- Joins a universal joint to the block under a motion platform's top plate. It is set to any angle at assembly, then must not turn.
- All heights from the hub's end face, z = 0; the joint lies on the + side.
- Hub: 28 mm across, bore 14 H7, 21 mm deep, cross-drilled for a 4 mm spring pin at z = 4.
- Block: bore 16 H7 from z = 0 to −18. The hub's face rests on it at z = 0. Beyond z = −18 there is a 26 mm wide room, closed by the plate at z = −22.
- An M6 set screw presses on the stub from the side at z = −10.
- Load: 496 N push or pull, up to 38° off the stub's axis, acting at z = 36.
- 360 a year, for a dry lab.

Turned from C45 bar in one chucking, so both fits run true, then cross-drilled in a jig.

The hub's face takes push directly, so the stub carries pull and bending. A circlip groove, 15.2 mm in diameter, starts at z = −18, where the block's bore ends. The circlip takes the pull there, and the set screw only has to stop rotation. The end stops at z = −20.5, 1.5 mm short of the plate.

The side force is 496 × sin 38° = 305 N. At the pin hole, 32 mm from the joint's centre, it bends the 13.97 mm spigot with 9.8 N m. The drilled section has a modulus of about 138 mm³, which gives 71 MPa, low for C45.

The 15.97 mm shank has a waist of 15 mm, 7 mm long, under the set screw. The screw's mark stays below the fit, so the stub can still be drawn out. The spigot enters the hub by 15.5 mm and has a 0.5 mm lead-in.

CAD program (build123d, mm):

```python
"""Head stub."""

from build123d import *

CROSS_H = 58  # plate to the centre of a universal joint
SET_Z = 12
SEAT_Z = 4
LEAD_IN = 0.5
BLOCK_YOKE_L = 36
SPIGOT_D, SPIGOT_L = 13.97, 15.5  # every end that enters a hub
STUB_PIN_AT = 4
STUB_L = 20.5
STUB_GROOVE_W = 1.1
HEAD_STUB_D, HEAD_WAIST_D, HEAD_WAIST_L = 15.97, 15, 7
HEAD_GROOVE_D = 15.2  # DIN 471; a circlip takes the pull, so the set screw only has to stop rotation
HUB_Z = CROSS_H - BLOCK_YOKE_L  # from the plate to the hub's face
STUB_PIN_D = 4  # nominal diameter: that of the drilled hole
SIDES = (-1, 1)


def turned(*profile):
    """The half section of a round piece, from (diameter, z) corners."""
    with BuildSketch(Plane.XZ) as half:
        Polygon(*[(d / 2, z) for d, z in profile], align=None)
    return half.sketch


def spigot_profile(z):
    """The end that enters a yoke's hub, from its shoulder at z."""
    return (SPIGOT_D, z), (SPIGOT_D, z + SPIGOT_L - LEAD_IN), (SPIGOT_D - 2 * LEAD_IN, z + SPIGOT_L), (0, z + SPIGOT_L)


def stub(*shank):
    """z = 0 is the face of the yoke's hub."""
    with BuildPart() as shaft:
        revolve(turned(*shank, *spigot_profile(0)))
        with Locations(Location((0, 0, STUB_PIN_AT), (90, 0, 0))):
            Hole(STUB_PIN_D / 2)
    return shaft.part


def stub_end(d, groove_d):
    """The end of a stub, with its lead-in and the groove for its circlip."""
    groove = SEAT_Z - HUB_Z
    return ((0, -STUB_L), (d - 2 * LEAD_IN, -STUB_L), (d, LEAD_IN - STUB_L), (d, groove - STUB_GROOVE_W), (groove_d, groove - STUB_GROOVE_W),
            (groove_d, groove), (d, groove))


low, high = (SET_Z - HUB_Z + s * HEAD_WAIST_L / 2 for s in SIDES)

result = stub(*stub_end(HEAD_STUB_D, HEAD_GROOVE_D), (HEAD_STUB_D, low), (HEAD_WAIST_D, low), (HEAD_WAIST_D, high), (HEAD_STUB_D, high), (HEAD_STUB_D, 0))
```
